The power switch of a small drone sits on a circuit board above the floor of the body. A button in the floor passes the user's finger stroke on to it.

Heights are from the floor's outer face, upward into the body, on the button's axis:

- The floor is 1.1 mm thick and has a 7.4 mm hole.
- The switch's plunger is 2 mm across, and its tip is at 4.3 mm.
- The plunger moves 0.25 mm; the switch supplies the return spring.
- The switch's body starts at 5.0 mm.
- The button must not fall out, must not stand proud of the floor, where things in a bag could press it, and must never hold the switch closed through tolerances.
- It is dropped in from inside, before the board.
- Dry outdoor use with dust; 100,000 a year.

A stroke of only 0.25 mm means that tolerances matter more than strength. I make the button as one turned shape, moulded in ABS, so it can go in at any angle.

The 7 mm body has 0.2 mm of room all round in the hole. A 9 mm flange inside the floor keeps it from falling out. With the stem touching the plunger, the flange is still 0.3 mm above the floor. That free play keeps the switch open if the board sits low or the stem comes out long.

The outer face is then 0.4 mm inside the floor's surface, and still 0.1 mm when the button drops through its play, so nothing flat in a bag can press it, and a shallow dish guides the finger. The stem tapers from 2.2 to 2 mm, for draft and to match the plunger. The mould parts at the flange, the widest place.

The part in CadQuery (millimetres):

```python
"""Power button. The floor's outer face is at z = 13 (BELLY), and z points into the body."""

import cadquery as cq

WALL = 1.1
THIN = 1.0
BELLY = 13
BOARD_Z = 18.8
BUTTON_D = 7
BUTTON_PLAY = 0.3  # keeps the switch open whatever the tolerances


def turned(points):
    """A profile of (radius, z), revolved."""
    return cq.Workplane("XZ").polyline(points).close().revolve(360, (0, 0, 0), (0, 1, 0))


SWITCH_Z = BOARD_Z - 1.5

floor = BELLY + WALL + BUTTON_PLAY
result = turned([
    (0, BELLY + 0.7),
    (2.6, BELLY + 0.4),
    (BUTTON_D / 2, BELLY + 0.4),
    (BUTTON_D / 2, floor),
    (BUTTON_D / 2 + 1, floor),
    (BUTTON_D / 2 + 1, floor + THIN),
    (1.1, floor + THIN),
    (1, SWITCH_Z),
    (0, SWITCH_Z),
])
```
